Under the 2 mm deck of a patrol robot, two of these carry a camera mast's load fore and aft to the frame. Positions count from the beam's middle.

- Above: the deck's underside, to which the beam is welded.
- Below: two levelling nuts with M6 threads, 152 mm either way, their heads 27 mm below the deck's underside. They can lie 2 mm out of place. Their screws have 17 mm washers and are driven from above, through deck openings that begin 142 mm from the middle.
- Three M6 screws hold the mast's foot from under the deck, at 0 and 90 mm either way, right over the beam. Their heads are 10.5 mm across, and they go in after welding.
- A push on the mast gives each beam 41 N·m of pitching moment, or 360 N up or down.

We need 200 a year.

Screws must reach the levellers from above and the mast's foot from below, so a closed tube would need cutting open. I fold a channel from 3 mm 5052 that opens upward, and weld its two rims to the deck. Deck and channel together then make a box.

It is 27 mm high to fill the gap, 44 mm wide so that a 17 mm washer lies flat inside, and 350 mm long, so its ends reach 33 mm into the deck's openings where a driver can get at the screws.

The holes for the levellers are 10 mm, which lets an M6 screw sit 2 mm off either way. Three 12 mm holes below the mast's screws pass both the 10.5 mm heads and the driver.

Taking the 41 N·m at the middle hole, the channel alone sees 20.5 N·m over 1,005 mm³, about 20 MPa. The 360 N at the same hole, midway between levellers 304 mm apart, bends it harder: 27.4 N·m, about 27 MPa. That is low even for aluminium softened by welding.

CAD program (build123d, mm):

```python
"""Mast beam. A channel under the deck that takes the mast's load to the frame."""

from build123d import *

LEVELLER_HEAD = (18, 6)
SKIN, PLATE = 2, 3  # the two usual sheet thicknesses
PORTAL_Y = 152
PORTAL_TOP = 435
BEAM_X, BEAM_W, BEAM_L, BEAM_HOLE, DRIVER_HOLE = 115, 44, 350, 10, 12
BEAM_Z = PORTAL_TOP + LEVELLER_HEAD[1]
DECK_Z = 470
PLINTH_SCREWS = [(x, y) for x in (-BEAM_X, BEAM_X) for y in (-90, 0, 90)]
DOWN = (Align.CENTER, Align.CENTER, Align.MAX)
SIDES = (-1, 1)


def holes(plane, points, d, depth):
    """Plain holes, or threads at their major diameter, into the face that lies in plane."""
    with Locations(plane), Locations(*points):
        Cylinder(d / 2, depth, align=DOWN, mode=Mode.SUBTRACT)


def bent(points, t, r):
    """Section of sheet t thick, lying left of the path through points, with inside radius r at each corner."""
    path = [Vector(p) for p in points]
    normals = [(b - a).normalized().rotate(Axis.Z, 90) for a, b in zip(path, path[1:])]
    back = [p + (a + b) * (t / (1 + a.dot(b))) for p, a, b in zip(path, normals[:1] + normals, normals + normals[-1:])]
    with BuildSketch() as section:
        Polygon(*path, *back[::-1], align=None)
        for p, q, a, b in zip(path[1:], back[1:], normals, normals[1:]):
            for corner, radius in zip((q, p) if a.cross(b).Z > 0 else (p, q), (r, r + t)):
                fillet(section.vertices().sort_by_distance(corner)[0], radius)
    return section.sketch


def horseshoe(width, leg, t, outer_r):
    """Section of a wall that opens toward +y; the outside of its end lies on y = 0."""
    return bent([(-width / 2, leg), (-width / 2, 0), (width / 2, 0), (width / 2, leg)], t, outer_r - t)


height = DECK_Z - SKIN - BEAM_Z
with BuildPart() as beam:
    extrude(Plane.XZ * horseshoe(BEAM_W, height, PLATE, 2 * PLATE), BEAM_L / 2, both=True)
    holes(Plane.XY.offset(PLATE), [(0, e * PORTAL_Y) for e in SIDES], BEAM_HOLE, PLATE)
    holes(Plane.XY.offset(PLATE), [(0, y) for x, y in PLINTH_SCREWS if x > 0], DRIVER_HOLE, PLATE)

result = beam.part
```
